Along the left flank of the vehicle, a skin has to cover the wiring and carry a camera and a marker lamp. Twenty a year.

Distances are out from the vehicle's centre plane, y forward from mid-wheelbase, z above ground.
- The hull's side is at 512, and the skin must close against it at the rear, y = -873.
- The battery door's top edge is just below, 560 out to the inside of its sheet, from y = -238 to 238; the skin continues that face.
- A lidar housing's flat rear side is at y = 762; the skin must come off without touching it.
- Closing strips are welded on at z = 714 and 863 and carry it on the hull. They are cut to the skin's plan.
- The camera goes at y = 10, z = 788, the lamp at y = -790, z = 788. Both have M12 necks; the camera reaches 22 mm in from the skin's outer face, plus its plug.

It lives outdoors, and people brush against it.

The battery door fixes the middle: a flat face with its inside 560 mm out, from y = -240 to 240, just longer than the door. From there the skin runs in toward both ends, to 533 mm at the rear and 537 at the front. Those two bends are only about 2.5°.

One strip of 1.9 mm 5052-H32 does all this, laser-cut and bent. It is 149 mm high, to fit between the closing strips, which stiffen its long edges once welded. A third bend turns the rear end in by 21 mm to the hull and closes it. The front end stays open and stops 1 mm short of the lidar housing.

In the middle the skin stands 48 mm off the hull, which leaves 28 mm behind the camera for plug and cable. Camera and lamp each get a 12.3 mm hole. The cut edges are broken by 0.3 mm, since people touch them, and the skin is powder-coated after welding.

The part in OpenSCAD (millimetres):

```openscad
// Side band left.

$fn = 96;

SKIN = 1.9;
THICK = 3.04;
EDGE_BREAK = 0.3;  // on cut edges that a hand meets
HULL_X = 510;
BAND_Z0 = 714;
BAND_Z1 = 863;
BAND_X = 560;
BAND_END_X = 533;
BAND_MID_Y = 240;
BAND_REAR_Y = -873;
CAMERA_Y = 10;
CAMERA_Z = 788;
MARKER_Y = -790;
LIDAR_Y = 815;
LIDAR_BOX_W = 100;

side = -1;
radius = 2.5;  // inside of the bends
hole_d = 12.3;
eps = 0.1;

// The inner face of the sheet, from the rear return to the front end
path = [
    [side * (HULL_X + SKIN), BAND_REAR_Y],
    [side * BAND_END_X, BAND_REAR_Y],
    [side * BAND_X, -BAND_MID_Y],
    [side * BAND_X, BAND_MID_Y],
    [side * (BAND_END_X + 4), LIDAR_Y - LIDAR_BOX_W / 2 - THICK - 1]
];
last = len(path) - 1;

function unit(a) = [cos(a), sin(a)];

// The direction in which the outside of flange i faces
function facing(i) = atan2(path[i + 1].y - path[i].y, path[i + 1].x - path[i].x) + 90;

// The axis of the bend at corner i
function bend_axis(i) =
    let (u = unit(facing(i - 1)), v = unit(facing(i)))
    path[i] - radius * (u + v) / (1 + u * v);

function bend(i, height) =
    let (from = facing(i - 1), turn = facing(i) - from, steps = ceil(abs(turn) * $fn / 360))
    [for (k = [0:steps]) bend_axis(i) + (radius + height) * unit(from + turn * k / steps)];

// The line of the sheet at a height over its inner face, with both ends set back
function contour(height, setback) = concat(
    [path[0] + height * unit(facing(0)) + setback * unit(facing(0) - 90)],
    [for (i = [1:last - 1]) each bend(i, height)],
    [path[last] + height * unit(facing(last - 1)) - setback * unit(facing(last - 1) - 90)]
);

// A prism between the contour and its chord
module layer(height, setback, z0, z1) {
    translate([0, 0, z0])
        linear_extrude(z1 - z0)
            polygon(contour(height, setback));
}

// Cuts through flange i at a point of its inner face
module pierce(i, y, z) {
    x = path[i].x + (y - path[i].y) * (path[i + 1].x - path[i].x) / (path[i + 1].y - path[i].y);
    translate([x, y, z])
        rotate([0, 90, facing(i)])
            translate([0, 0, -0.5])
                cylinder(d = hole_d, h = SKIN + 1);
}

difference() {
    // The outside, with its cut edges chamfered
    hull() {
        layer(-eps, 0, BAND_Z0, BAND_Z1);
        layer(SKIN - EDGE_BREAK, 0, BAND_Z0, BAND_Z1);
        layer(SKIN, EDGE_BREAK, BAND_Z0 + EDGE_BREAK, BAND_Z1 - EDGE_BREAK);
    }
    // The inside, open past both ends
    layer(0, -50, BAND_Z0 - 1, BAND_Z1 + 1);

    pierce(2, CAMERA_Y, CAMERA_Z);
    pierce(1, MARKER_Y, CAMERA_Z);
}
```
